Our wing servo ships with an arm that turns its rotation into the pull of a pushrod. Heights are from the case's top face, which the arm must not touch.

The shaft ends in a spline of 25 teeth: 4.98 mm over the tips, 4.5 at the roots, crests 0.1 wide, flanks at 60 degrees to each other. It runs from 0.05 to 3.6, with a 0.3 chamfer at the top. The arm should hold on it by itself in the box. The user adds an M2.5 screw from above.

Pushrods end in 1 mm wire and need a choice of two radii between 7 and 10 mm. Users also want to set neutral more finely than one tooth, 14.4 degrees.

The worst load is a stalled servo: 1.18 N m. Flying is from -10 to 45 °C, in dry weather. Plan for 3,000 a year.

Four arms answer the wish for fine setting. 25 teeth don't divide by four, so turning to the next arm shifts neutral by a quarter tooth, 3.6 degrees.

The splined socket makes this a moulding, in PA6-GF30. It is 2.6 deep and 0.04 tight, with a tapered mouth. At stall, 1.18 N m at 2.37 mm radius is 498 N. Over 25 flanks, 0.24 high and about 1.9 long, that is some 44 MPa. A 1 mm web above the socket, with a 2.6 hole, takes the screw.

The arms are 2.4 thick, reach 12 mm and taper toward a 4.5 wide tip. Where they leave the cross, 1.18 N m x 6 / 9.5 on a section 5.3 wide gives about 65 MPa. That is acceptable for this grade, and 0.8 radii ease the corners. Holes of 1.1 mm lie at 7.1 and 9.5. At 1 mm they would leave the 1 mm wire no play to turn in, and one moulded slightly small wouldn't take it.

The hub lifts the arms by 1.6, and the underside sits 1 mm above the case. Outer walls have 1 degree of draft.

CAD program (build123d, mm):

```python
"""Horn, the way up it sits on the shaft; z = 0 is the hub's underside, 1 mm above the case's top face.

HORN_Z and SPLINE_TOP_Z count from the case's bottom, 30 mm below that face.
"""

import math
from build123d import *

SPLINE_TEETH, SPLINE_D, SPLINE_ROOT_D, SPLINE_LAND, SPLINE_ANGLE, SPLINE_TOP_Z = 25, 4.98, 4.5, 0.1, 60, 33.6
LEAD_IN = 0.3
HALF_LEAD_IN = 0.15
HORN_Z = 31
HORN_DRAFT = 1
ARM_ROOT_R = 0.8
HUB_ROOT_R = 0.25
HORN_GRIP = 0.04  # on the spline
HUB_D, HUB_H, ARM_T, ARM_REACH, ARM_ROOT_W, ARM_TIP_W, ARM_EDGE_R = 7.6, 1.6, 2.4, 12, 5.8, 4.5, 0.3
HORN_HOLE_D, HORN_HOLE_RADII, HORN_BORE_D, HORN_DISH_D, HORN_DISH_DEPTH = 1.1, (7.1, 9.5), 2.6, 6.2, 0.4  # the holes have 0.1 of play on the pushrod's wire
UP = (Align.CENTER, Align.CENTER, Align.MIN)
DOWN = (Align.CENTER, Align.CENTER, Align.MAX)


def level(z):
    return Plane.XY.offset(z)


def spline_corners(grow=0.0):
    """Straight-sided serrations of the servo spline; grow thickens them all round."""
    tip, root, land = SPLINE_D / 2 + grow, SPLINE_ROOT_D / 2 + grow, SPLINE_LAND / 2 + grow / 2
    foot = land + (tip - root) * math.tan(math.radians(SPLINE_ANGLE / 2))
    tooth = [(root, -foot), (tip, -land), (tip, land), (root, foot)]
    return [tuple(Vector(corner).rotate(Axis.Z, k * 360 / SPLINE_TEETH))[:2] for k in range(SPLINE_TEETH) for corner in tooth]


def arm_pair():
    """Two opposite arms of the horn, tapered and round at the tips."""
    tip_r, root_r = ARM_TIP_W / 2, ARM_ROOT_W / 2
    centre = ARM_REACH - tip_r
    taper = math.asin((root_r - tip_r) / centre)
    x, y, waist = centre + tip_r * math.sin(taper), tip_r * math.cos(taper), root_r / math.cos(taper)
    with BuildSketch(mode=Mode.PRIVATE) as arms:
        with BuildLine():
            for side in (-1, 1):
                Polyline((-x, side * y), (0, side * waist), (x, side * y))
                ThreePointArc((side * x, y), (side * ARM_REACH, 0), (side * x, -y))
        make_face()
    return arms.sketch


lean = math.tan(math.radians(HORN_DRAFT))
with BuildPart() as horn:
    with BuildSketch(level(HUB_H)):
        with Locations(Rot(0, 0, 0), Rot(0, 0, 90)):
            add(arm_pair())
        fillet([v for v in vertices() if math.hypot(v.X, v.Y) < ARM_REACH / 2], ARM_ROOT_R)
    extrude(amount=ARM_T, dir=(0, 0, 1))
    draft(faces().filter_by(Axis.Z, reverse=True), level(HUB_H), HORN_DRAFT)
    fillet(edges().group_by(Axis.Z)[-1], ARM_EDGE_R)
    Cone(HUB_D / 2 - HUB_H * lean, HUB_D / 2, HUB_H, align=UP)
    fillet([e for e in edges().filter_by(GeomType.CIRCLE) if abs(e.radius - HUB_D / 2) < 0.001], HUB_ROOT_R)
    with BuildSketch():  # socket for the 5 mm spline of 25 teeth, a push fit
        Polygon(*spline_corners(-HORN_GRIP / 2), align=None)
    extrude(amount=SPLINE_TOP_Z - HORN_Z, mode=Mode.SUBTRACT)
    Cone(SPLINE_D / 2 + HALF_LEAD_IN, SPLINE_ROOT_D / 2 - HALF_LEAD_IN, (SPLINE_D - SPLINE_ROOT_D) / 2 + LEAD_IN, align=UP, mode=Mode.SUBTRACT)
    with Locations((0, 0, HUB_H + ARM_T)):
        Cone(HORN_DISH_D / 2 - HORN_DISH_DEPTH / 2, HORN_DISH_D / 2, HORN_DISH_DEPTH, align=DOWN, mode=Mode.SUBTRACT)
    with BuildSketch():
        Circle(HORN_BORE_D / 2)
        for radius in HORN_HOLE_RADII:
            with PolarLocations(radius, 4):
                Circle(HORN_HOLE_D / 2)
    extrude(amount=HUB_H + ARM_T, mode=Mode.SUBTRACT)

result = horn.part
```
